Keep splashed water out of the joint between a valve drive's mains module and the gearbox it stands on. The joint has to reach IP54 between -30 and 50 °C, and it is never opened again.

Positions are from the drive's output axis, x forward. The gearbox's top is cast aluminium, flat only ahead of x -116.2; behind that it falls away. The module's plastic base stands hard on it. The base's foot ends at x -46.85 and y ±32.65. Round its edge it has a rebate 1 mm high and 3.1 mm wide, open to the outside, which also crosses the base at the rear end of the flat. Screws pass through the joint at (-110, ±26) and (-54, ±26), in 3.4 mm holes, and pull the base down. A motor and a sliding pin pass through further in. 10,000 a year, please.

A cast face and a moulded one are never quite flat, and plastic screwed down at four points should not have to press hard. Soft closed-cell EPDM foam follows both faces and soaks up no water.

The sheet is 1.5 mm thick and the rebate 1 mm high, so the foam is squeezed by a third. The base stands on the gearbox beside it, and the screws cannot crush it further.

I die cut it as one closed ring, 69 x 65 mm outside. Strips would waste less foam but leave joints at the corners.

The ring is 3 mm wide and fills the rebate with 0.1 mm to spare. Its rear side lies at x -116 to -113, on the last of the flat. All four screw holes, the motor and the pin are inside it, so none of them needs a seal of its own against water from this joint. The outer corners are rounded to 4 mm.

The part in OpenSCAD (millimetres):

```openscad
// Base gasket.

$fn = 96;

MOD_X = [-141, -46.5];
MOD_Y = 33;
FOAM_T = 1.5;
GASKET_X = -116;
GASKET_W = 3;
CORNER_R = 4;
CLEARANCE = 0.35;
eps = 0.01;

module gasket_outline(grow = 0) {
    x0 = GASKET_X + CORNER_R;
    x1 = MOD_X[1] - CLEARANCE - CORNER_R;
    y1 = MOD_Y - CLEARANCE - CORNER_R;

    offset(r = CORNER_R + grow)
        translate([x0, -y1])
            square([x1 - x0, 2 * y1]);
}

difference() {
    linear_extrude(FOAM_T)
        gasket_outline();
    translate([0, 0, -eps])
        linear_extrude(FOAM_T + 2 * eps)
            gasket_outline(-GASKET_W);
}
```
